- Ties the top piston rod of a hydraulic tablet press to the platen that carries the upper punch.
- Datum: the platen's top face, z = 0. The rod, 125 mm in diameter, stands on it with its flat end.
- The rod has a groove from z = 8 to 16.1 mm. Two half rings, 8 mm thick and 144.8 mm across outside, are put into it from the sides and lie on its lower flank.
- The platen has six clearance holes for M16 screws from below, evenly spaced on a 200 mm circle.
- Pressing force goes straight from rod to platen. If the punch sticks on the way up, the rod pulls with 105 kN (13,175 mm² at 80 bar).
- Room: 53 mm above the platen with the ram raised, 380 mm across.
- Chlorine dust; 8 strokes a minute.
- 60 a year.

The brief asks for a joint that only has to hold the rod down, so a ring over the two half rings is enough. I turn it from C45. Chlorine dust rusts that steel when bare, so the flange is painted outside, and its recess and threads are greased.

The bore is 125.3 mm, so the ring slides up the rod while the halves go into their groove. Lifted 20 mm, it still fits under the cylinder. Then it drops over them: a recess 145 mm across and 15.5 mm deep keeps the halves from spreading, and its floor meets their top while the flange is still 0.5 mm off the platen.

That gap is what clamps the rod. With a recess 16 mm deep, the screws press the flange on the platen instead, and a recess only 0.1 mm deeper still gives the rod 0.1 mm of play, which knocks at every stroke. With the gap, six screws, greased under their heads too and tightened to 65 N m, about 25 kN each, clamp the rod with 150 kN, more than the pull.

Above the recess, a lip 9.5 mm thick is left to take the clamping force. 150 kN round a 145 mm circle is 330 N/mm. On a 5 mm lever it bends the lip with about 110 MPa, which C45 bears easily. Off the platen, the whole flange is dished as well, because the screws pull 32.5 mm outside the middle of the half rings' seat. That moment, 150 x 32.5 / 2π = 776 N m, puts about 190 MPa round the bore and up to about 260 MPa in line with the screw holes. C45 plate of this thickness yields at about 305 MPa, so the flange holds, but the screws mustn't be tightened harder. The dishing lowers the rim by about 0.3 mm, so the flange stays clear of the platen.

The six M16 threads go right through the 25 mm thickness, about one and a half screw diameters. Each screw's share of the pull is 105 / 6 = 17.5 kN. Once the rod is clamped, the screw carries its 25 kN all the time, and the pull adds little to that. The outside diameter of 245 mm leaves 14.5 mm of steel beyond the threads.

CAD program (CadQuery, mm):

```python
"""Rod flange."""

import cadquery as cq

UPPER_ROD_D = 125
ROD_FLANGE_D, ROD_FLANGE_T, ROD_BOLTS = 245, 25, (200, 6)
SPLIT_RING_D = 145
SPLIT_RING_Z = 8
SPLIT_RING_T = 8
CLAMP_GAP = 0.5  # between platen and flange, so that the screws clamp the rod

bolt_circle_d, bolt_count = ROD_BOLTS

part = (
    cq.Workplane("XY")
    .circle(ROD_FLANGE_D / 2)
    .extrude(ROD_FLANGE_T)
    .faces(">Z")
    .edges()
    .chamfer(2)
)

rod_bore = cq.Workplane("XY").circle((UPPER_ROD_D + 0.3) / 2).extrude(ROD_FLANGE_T)
split_ring_seat = cq.Workplane("XY").circle(SPLIT_RING_D / 2).extrude(SPLIT_RING_Z + SPLIT_RING_T - CLAMP_GAP)
bolt_holes = (
    cq.Workplane("XY")
    .polarArray(bolt_circle_d / 2, 0, 360, bolt_count)
    .circle(16 / 2)
    .extrude(ROD_FLANGE_T)
)

# The platen's top face is z = 0
result = part.cut(rod_bore).cut(split_ring_seat).cut(bolt_holes).translate((0, 0, CLAMP_GAP))
```
